- Purpose: keeps the two side plates of a robot's leg frame parallel, at two points between the frame's arms.
- The plates are 3 mm thick with inner faces 25 mm apart.
- At each point, both plates have a hole for an M3 × 10 countersunk screw, square to the plate and on one common axis.
- A moving nut inside the frame comes to about 5.5 mm from that axis.
- The screws are tightened to about 1 kN, more than the leg's own loads put on this part.
- Twelve a year, used indoors.

Both screws come from outside, so the spacer itself has to hold their threads. I turn it from aluminium bar, 25 mm long, and face both ends square because they set the plates' distance.

The moving nut allows a radius of 5.5 mm. I take 7 mm diameter, which leaves 2 mm of clearance and 2 mm of wall round an M3 thread. A 10 mm screw loses 3 mm in the plate and reaches 7 mm into the spacer, so each end is tapped 8 mm deep. Seven millimetres is more than twice the screw's diameter, ample in aluminium at 1 kN.

The 2.5 mm tapping hole goes right through. It is one drilling, and chips and tapping oil can leave by the far end. Small chamfers keep the rims from marking the plates.

CAD program (CadQuery, mm):

```python
"""Frame spacer."""

import cadquery as cq

EDGE = 0.3
PITCH = {2: 0.4, 3: 0.5, 4: 0.7, 5: 0.8, 6: 1}
FRAME_GAP = 25
ARM_THREAD = 8
SPACER_D = 7


def tap_drill(d, pitch=None):
    return round(d - (pitch or PITCH[d]), 2)


result = (
    cq.Workplane("XY")
    .circle(SPACER_D / 2)
    .extrude(FRAME_GAP)
    .faces("<Z or >Z")
    .edges()
    .chamfer(EDGE)
)

bore = cq.Workplane("XY").circle(tap_drill(3) / 2).extrude(FRAME_GAP)
thread = cq.Workplane("XY").circle(3 / 2).extrude(ARM_THREAD)

result = (
    result.cut(bore)
    .cut(thread)
    .cut(thread.translate((0, 0, FRAME_GAP - ARM_THREAD)))
)
```
